Inside a lifting column a toothed belt runs over an idler, and a finger reaching in through the column's slot could be drawn into the nip. This part keeps it out. Measure from the idler's axis and from the face of the 5 mm stainless spine behind it. The idler's flanges have a radius of 21.1 mm and reach 25 mm out from the spine. On the slot's side, a sliding block passes 25 mm from the axis. A carriage plate travels 30 mm in front of the spine, and a belt clamp rises to 67 mm below the axis. The column's top frame is 36 mm above it. The slot begins 76 mm from the axis, and is open from 33 to 60 mm in front of the spine. The idler's hub reaches 27 mm out, where the head of an M8 × 40 bolt holds it. Assume a 50 N push from a finger. Yearly need: 150.

Only 3.9 mm lie between the idler's flange and the passing block, so the guard is a flat plate standing on edge. In 1.5 mm 304 it leaves 1.2 mm on each side. It is laser-cut and welded to the spine along its rear edge, which needs no screws in the narrow gap.

It stands 28 mm out from the spine: 3 mm past the flanges and 2 mm short of the carriage plate. Its height runs from 60 mm below the axis, 7 mm above the clamp's highest point, to 32 mm above.

Even if only 23 mm of its height took the 50 N push at the free edge, it would bend by 50 × 28³ / (3 × 193,000 × 6.5) = 0.3 mm, so it can't touch the idler. The two free corners are rounded to 4 mm.

Alone, this plate wouldn't keep a finger out while the carriage is low: the whole slot opens 5 mm or more in front of its free edge, so a finger could pass that edge and bend back into the nip. The idler's designer is therefore asked for a front cover of 1.5 mm 304, clamped under the head of the idler's bolt. It can't be one piece with this plate, because idler and belt go in from the front after the plate is welded. The lift mustn't run without it.

The cover is 42 mm wide, with a 9 mm hole for the bolt, and runs from 28 mm above the axis to 25 mm below, where a lip 28 mm wide turns back 26 mm between the belt's two runs and shuts the nip from below. The lip ends 2.5 mm short of the spine, too little for a fingertip. The 8 mm left under the top frame let the idler rise to tighten the belt, and the cover rises with it. The welded plate's edge, 1.3 mm beside the cover, keeps it from turning far with the bolt.

The cover lies 2 mm in front of the flanges and 1.5 mm behind the carriage plate. Even if only 20 mm of its width took the 50 N push at the top edge, 21.5 mm from the bolt's head, it would bend by 50 × 21.5³ / (3 × 193,000 × 5.6) = 0.15 mm.

Hub, cover, spine and a 6.8 mm nut take 27 + 1.5 + 5 + 6.8 = 40.3 mm, so the M8 × 40 bolt would no longer fill its nut. The cover therefore needs an M8 × 45, which is asked of the same designer.

The model, in build123d:

```python
"""Idler guard, placed as in the machine: z is up, the idler's axis runs along y at x = -357, z = 950, and the spine's face is at y = -180, with its front toward -y."""

from functools import cache, wraps
from build123d import *

SKIN = 1.5
BLOCK_W = 44
BLOCK_H = 30
COL_BACK = -175
COL_TOP = 990
SPINE_T = 5
SPINE_FACE = COL_BACK - SPINE_T
LIFT_RAIL_X = -310
LIFT_FACE = SPINE_FACE - BLOCK_H
CLAMP_Z = 863


def piece(make):
    """Builds a piece once, and labels it with its name."""
    @cache
    @wraps(make)
    def labelled():
        part = make()
        part.label = make.__name__[5:].replace("_", " ").capitalize()
        return part
    return labelled


def outline(points):
    """A polygon; a third number rounds that corner."""
    with BuildSketch() as sketch:
        Polygon(*[p[:2] for p in points], align=None)
        for u, v, radius in (p for p in points if len(p) > 2 and p[2]):
            fillet(sketch.vertices().sort_by_distance((u, v, 0))[0], radius)
    return sketch.sketch


def lay(plane, shape, a, b, mode=Mode.ADD):
    """Extrudes a sketch or outline from a to b above a plane."""
    sketch = outline(shape) if isinstance(shape, list) else shape
    extrude(plane.offset(a) * sketch, amount=b - a, dir=plane.z_dir, mode=mode)


def slab(axis, a, b, shape, mode=Mode.ADD):
    """Extrudes a sketch or outline from a to b along an axis."""
    a, b = sorted((-a, -b) if axis == "y" else (a, b))
    lay({"x": Plane.YZ, "y": Plane.XZ, "z": Plane.XY}[axis], shape, a, b, mode)


SPINE_TOP = COL_TOP - 4


@piece
def make_idler_guard():  # between the slot and the belt's nip
    x = LIFT_RAIL_X - BLOCK_W / 2 - 1.2
    with BuildPart() as part:
        slab("x", x - SKIN, x, [(SPINE_FACE, CLAMP_Z + 27), (SPINE_FACE, SPINE_TOP - 4), (LIFT_FACE + 2, SPINE_TOP - 4, 4), (LIFT_FACE + 2, CLAMP_Z + 27, 4)])
    return part.part


result = make_idler_guard()
```
